Fine wood dust must not blow out between a collector's housing and its outlet pipe, where two steel flanges are bolted together.

- Both flanges: 130 mm square, with the corners cut by a 162 mm circle; bore 112.4 mm.
- Four M8 bolts on a 138 mm circle, on the diagonals.
- On each bolt a steel spacer, 15 mm across, holds the flanges 2 mm apart.
- The flanges are welded and powder coated, so the gap will vary a little.
- Pressure inside: up to 1.4 kPa. Indoor air.
- The seal must be easy to place before the second flange goes on.

One is needed for each collector, 4,000 a year.

The pressure is tiny, so the seal only has to fill an uneven 2 mm gap. Closed-cell EPDM sponge, 3 mm thick, does that when squeezed by a third. Solid rubber hardly changes volume, and the bolts would not bring it down to the spacers.

I use the whole outline of the flange. A plain ring inside the spacers could be only 5.3 mm wide everywhere and would have nothing to locate it. The full shape is 8.8 mm wide at the flats, and its four 15 mm holes fit round the spacers, which hold it in place during assembly.

The narrowest webs are 5.3 mm inside the holes and 4.5 mm outside them, enough to cut and handle without tearing. It is cut from sheet on a steel-rule die.

The part in CadQuery (millimetres):

```python
"""Outlet gasket."""

import cadquery as cq

PLATE = 3
PLAY = 0.4  # across each fit of cut, drawn or welded pieces
GASKET_T = 3
LIMITER_D = 15
NECK_D = 112
FLANGE_FLATS, FLANGE_D, FLANGE_PCD, FLANGE_BORE = 130, 162, 138, NECK_D + PLAY

thickness = GASKET_T
hole_d = LIMITER_D

result = (
    cq.Workplane("XY")
    .circle(FLANGE_D / 2)
    .extrude(thickness)
    .intersect(
        cq.Workplane("XY").rect(FLANGE_FLATS, FLANGE_FLATS).extrude(thickness)
    )
    .edges("|Z")
    .fillet(PLATE)
    .faces(">Z")
    .workplane(origin=(0, 0, 0))
    .hole(FLANGE_BORE)
    .faces(">Z")
    .workplane(origin=(0, 0, 0))
    .polarArray(FLANGE_PCD / 2, 45, 360, 4)
    .hole(hole_d)
)
```
